A small camera looks out of the pale acrylic ring round the robot's head. Design the dark surround that holds it there and frames it.

The ring has a 13 mm hole with a flat-bottomed 19.5 mm counterbore on the outside, 1.1 to 1.7 mm deep round its edge, as the ring's face is curved. The camera comes in from behind. Its body is 8 mm across and ends in a shoulder; from there a 5.6 mm lens barrel stands 1.6 mm forward, and the domed glass another 0.8 mm. It sees 170°, and the surround must not cut into that view. The camera must sit at a fixed depth and be replaceable. Apart from fingers and dusters there is no load. Quantity: 30 a year, for indoor use.

At 170° the view is almost flat, so the lens has to stand at the very front. The camera's shoulder stops against an inner lip 1.5 mm thick. The 1.6 mm barrel then ends 0.1 mm above the rim, with the whole glass dome ahead of it. The lip's opening is 6 mm, just over the barrel, and chamfered.

Everything is round, so I turn it from black acrylic rod, which needs no paint and cements well to a ring of the same plastic. The shank is 12.84 mm across and 8 mm long, a close fit in the 13 mm hole, and lines the bezel up. The 19 mm rim is 2.5 mm thick and beds on the counterbore's floor, with 0.25 mm of air round it. The bore is 8.1 mm, so the camera slides in from behind and can be held with a soft adhesive that peels off.

The part in FreeCAD (millimetres):

```python
"""Bezel."""

import FreeCAD as App
import Part
from FreeCAD import Vector

BEZEL_D = 19
BEZEL_RIM = 2.5
BEZEL_LENGTH = 8
BEZEL_SECTION = ((4.05, -BEZEL_LENGTH, 0.3), (6.42, -BEZEL_LENGTH, 0.5), (6.42, 0), (BEZEL_D / 2, 0), (BEZEL_D / 2, BEZEL_RIM, 0.8), (3, BEZEL_RIM, 0.6),
                 (3, 1), (4.05, 1))


def chamfered(section):
    points = []
    for k, (r, z, *size) in enumerate(section):
        here = Vector(r, 0, z)
        if size:
            for n in (k - 1, k + 1):
                end_r, end_z = section[n % len(section)][:2]
                direction = Vector(end_r, 0, end_z) - here
                direction.normalize()
                points.append(here + direction * size[0])
        else:
            points.append(here)
    return points


def half_section(section):
    points = chamfered(section)
    return Part.Face(Part.makePolygon(points + points[:1]))


bezel = half_section(BEZEL_SECTION).revolve(Vector(0, 0, 0), Vector(0, 0, 1), 360)

result = bezel
Part.show(result)
```
